One of two cheeks that hang a drone's folding leg under a fixed arm, this part is held by an M3 screw at the leg's pivot and by two M3 clamp bolts 7.5 mm outboard of it, 23 and 57 mm above. An M3 lock bolt on the leg travels round the pivot at 27.8 mm radius, from 30° below level outboard (leg spread) to 38° above (leg folded), and this part must stop it at both ends; a wing nut with a 7 mm boss tightens on the outer face. Landing twists the leg toward folding with 27 N m, of which the nut's friction holds about 14. The hub's edge stands 6.5 mm inboard of the pivot, from 22.5 to 57.5 mm above it. 300 a year, used outdoors.

Friction falls 13 N m short of the landing load, so the plate needs a positive hold at the spread end. I mill a seat there, 7.2 mm wide and 1 mm deep, for the wing nut's boss. It takes 13 / 0.0278 = 470 N on the 3.6 x 1 mm of wall left beside the slot, or 130 MPa.

That asks for a plate thick enough to keep a floor under the seat. I use 2 mm of 7075, which leaves 1 mm. A laser would leave fine cracks in the edges of 7075, so the outline, slot and holes are milled in one setting with the seat.

The slot is 3.4 mm wide and its ends meet the bolt's shank, so they are the stops. The rim follows the slot 6 mm outside its centre line, which leaves 4.3 mm of metal. Above the hub's underside the plate steps outboard to pass the hub's edge. A 20 x 9 mm window lies between the clamp bolts.

The model, in build123d:

```python
"""Right front plate. x runs outboard from the hub's centre and y up from the arm's axis; z = 0 is the inner face, and the seat is in the outer one."""

import math
from build123d import *

LEG_X, LEG_DROP = 154.5, 40  # leg pivot, outward and below the arms
LEG_SPLAY = 22.5
LEG_FOLD = 90 - LEG_SPLAY
M3_HOLE = 3.2
PLATE_T, GAP = 1.5, 32
DECK = GAP / 2 + PLATE_T  # upper face of the top plate, above the arms' axes
LOCK_SLOT_W = 3.4
LOCK_SEAT_D = 7.2
LEG_SEAT = 1
LOCK_NECK = 3.2
CLAMP_BOLT = 17
LEG_COLLAR = 22
SIDE_T = 2
BRACKET_X = 162  # the clamp that carries the side plates
BRACKET_RIM = 6  # plate outside the curved slot's centre line
BRACKET_WINDOW = (20, 9)
BRACKET_OUTLINE = [(149, 21, 3), (179, 21, 5), (179, 0, 3), (182, -4, 3), (182, -58, 0), (165, -73, 5), (137, -73, 5),
                   (137, -31, 3), (141, -27, 3), (141, -DECK, 0), (149, -DECK, 1.1)]  # x, z, corner radius


def polar(r, angle):
    return r * math.cos(math.radians(angle)), r * math.sin(math.radians(angle))


def rounded_outline(corners):
    """A face through corners (x, y, radius)."""
    with BuildSketch() as outline:
        with BuildLine():
            Polyline(*[c[:2] for c in corners], close=True)
        make_face()
        for x, y, radius in corners:
            if radius:
                fillet(outline.vertices().sort_by_distance((x, y, 0))[0], radius)
    return outline.sketch


def arc_slot(centre, radius, start, sweep, width):
    with BuildSketch() as slot:
        SlotArc(Edge.make_three_point_arc(*[Vector(centre) + Vector(polar(radius, start + sweep * k / 2)) for k in range(3)]), width)
    return slot.sketch


def lock_slot(centre, heading, collar, side, sweep, neck=False):
    """The track of a lock bolt as its tube folds. The shank meets both ends, as here; the other cheek takes the bolt's square neck, whose track is longer."""
    radius = math.hypot(collar, CLAMP_BOLT)
    beyond = math.copysign(math.degrees((LOCK_NECK / 2 if neck else (3.04 - LOCK_SLOT_W) / 2) / radius), sweep)
    return arc_slot(centre, radius, heading + side * math.degrees(math.atan2(CLAMP_BOLT, collar)) - beyond, sweep + 2 * beyond, LOCK_SLOT_W)


def collar_bolt(centre, heading, collar, side):
    """Where a bolt of the lock collar stands when its tube is spread."""
    (x, y), (dx, dy) = polar(collar, heading), polar(side * CLAMP_BOLT, heading + 90)
    return centre[0] + x + dx, centre[1] + y + dy


LEG_PIVOT = (LEG_X, -LEG_DROP)
LEG_LOCK, LEG_PINCH = [collar_bolt(LEG_PIVOT, -LEG_FOLD, LEG_COLLAR, side) for side in (1, -1)]


def bracket_outline(neck):
    """Drawn in the hub's x and z."""
    track = math.hypot(LEG_COLLAR, CLAMP_BOLT)
    start = math.degrees(math.atan2(CLAMP_BOLT, LEG_COLLAR)) - LEG_FOLD
    with BuildSketch() as outline:
        add(rounded_outline(BRACKET_OUTLINE))
        add(arc_slot(LEG_PIVOT, track, start, LEG_FOLD, 2 * BRACKET_RIM))
        fillet(outline.vertices().filter_by(lambda v: abs(v.X - BRACKET_OUTLINE[3][0]) < 0.01 and -25 < v.Y < -10), 2)
        add(lock_slot(LEG_PIVOT, -LEG_FOLD, LEG_COLLAR, 1, LEG_FOLD, neck), mode=Mode.SUBTRACT)
        with Locations((BRACKET_X + 1, 0)):
            RectangleRounded(*BRACKET_WINDOW, 3, mode=Mode.SUBTRACT)
        with Locations(LEG_PIVOT, (BRACKET_X, CLAMP_BOLT), (BRACKET_X, -CLAMP_BOLT)):
            Circle(M3_HOLE / 2, mode=Mode.SUBTRACT)
    return outline.sketch


with BuildPart() as plate:
    extrude(bracket_outline(neck=False), SIDE_T)
    with Locations((*LEG_LOCK, SIDE_T)):
        Hole(LOCK_SEAT_D / 2, LEG_SEAT)

result = plate.part
```
